- Fixed axle for a foam guide roller at the top of a facade washer's mast. The roller turns freely and slowly, and only when it touches the wall.
- The roller's plastic hub is 140 mm long with a plain 22.5 mm bore.
- The axle is held between two fork blades, each 4 mm thick with a 9 mm hole on the axle's line. An M8 x 20 bolt with a 2 mm washer comes in through each blade.
- The blades must be held apart, so that tightening the bolts never pinches the hub.
- Load: up to 45 N from the wall, square to the axle.
- Rain and detergent; no lubrication.
- 50 a year.

The axle doubles as the fork's spacer. At 141 mm it is 1 mm longer than the hub, so the bolts clamp the blades against its ends and the roller stays free.

Diameter follows the hub: 22 mm in a 22.5 mm bore gives a loose running fit that tolerates dirt. Strength doesn't enter into it, as 45 N in the middle makes 1.6 N m, or 1.5 MPa.

I use solid 6061-T6 bright bar rather than tube, because both ends need threads. Each bolt passes 6 mm of washer and blade and has 14 mm left, so M8 threads 20 mm deep keep it from bottoming. The bar's own surface serves as the journal. The work is facing, 0.5 mm chamfers, drilling and tapping, and then anodising against the wet.

The part in build123d (millimetres):

```python
"""Roller spindle."""

from build123d import *

ARM_D = 22
HUB_L = 140
SPINDLE_L, SPINDLE_THREAD = HUB_L + 1, 20


def facing(origin, z, x=None):
    """A place at origin whose own z points along z."""
    return Plane(origin, x_dir=x, z_dir=z).location


Z = Vector(0, 0, 1)
UP = (Align.CENTER, Align.CENTER, Align.MIN)


def drill(d, spots, way, depth=None):
    """Holes of diameter d: right through along way, or depth deep from each spot."""
    with Locations(*[facing(spot, way) for spot in spots]):
        Cylinder(d / 2, depth or 400, align=UP if depth else Align.CENTER, mode=Mode.SUBTRACT)


def tapped(d, pitch, spot, way, depth):
    """A blind thread at its major diameter, and the core hole that runs on under it."""
    drill(d, [spot], way, depth)
    drill(round(d - pitch, 1), [spot], way, depth + 3 * pitch)


def rod(d, z0, z1, at=Location(), mode=Mode.ADD):
    with Locations(at * Pos(0, 0, z0)):
        Cylinder(d / 2, z1 - z0, align=UP, mode=mode)


def end_edges(builder):
    groups = builder.edges().group_by(Axis.Z)
    return groups[0] + groups[-1]


with BuildPart() as spindle:
    rod(ARM_D, 0, SPINDLE_L)
    chamfer(end_edges(spindle), 0.5)
    tapped(8, 1.25, (0, 0, 0), Z, SPINDLE_THREAD)
    tapped(8, 1.25, (0, 0, SPINDLE_L), -Z, SPINDLE_THREAD)

result = spindle.part
```
